A fixed pole that leads magnetic flux from a magnet's edge up to one guitar string.

- Datum: top of the plastic bobbin that holds it, on the pole's axis. A cover closes the bore at this level.
- The bore has crush ribs on a 4.85 to 4.93 mm circle from 0 to 2.5 mm down, then a 5.05 mm land to 5 mm down. Below that it widens, and it ends at 10 mm.
- It is pushed in from below against a flat anvil, flush with the datum, and held by the ribs alone.
- The magnet's flat edge stands 2.5 mm from the axis, from 10 to 13 mm down, and must touch the pole.
- A brass plate lies 13 mm down. The pole must not hold the stack off it.
- No motion in use; closed in under the cover and set in wax.
- Quantity: 600,000 a year, six to a pickup.

This is a plain rod, so the work lies in its diameter and its ends. Low-carbon C10C steel carries the flux. Wire is cropped and then squared and chamfered in one header blow, which costs less than turning 600,000 pieces. Nickel plating keeps rust out of the coil.

The diameter is 5 mm, so the side just touches the magnet's edge. It is also 0.07 to 0.15 mm over the crush ribs' circle, which gives the grip, and it slides through the 5.05 mm land.

The length is 12.5 mm. With the top flush, 2.5 mm stands out below the bobbin beside the magnet, and 0.5 mm stays free above the plate. A slightly long slug therefore can't lift the stack.

Both ends have a 0.3 mm chamfer. It starts the rod in the ribs without shaving them, and with both ends alike the rod can be fed either way round.

CAD program (FreeCAD, mm):

```python
"""Slug, upright; z = 0 is its lower end, 12.5 mm below the datum at the bobbin's top."""

import FreeCAD as App
import Part
from FreeCAD import Vector

SLUG_D, SLUG_L, SLUG_CHAMFER = 5, 12.5, 0.3     # soft magnetic steel, plated

slug = Part.makeCylinder(SLUG_D / 2, SLUG_L)
rims = [e for e in slug.Edges if isinstance(e.Curve, Part.Circle)]
result = slug.makeChamfer(SLUG_CHAMFER, rims)

Part.show(result)
```
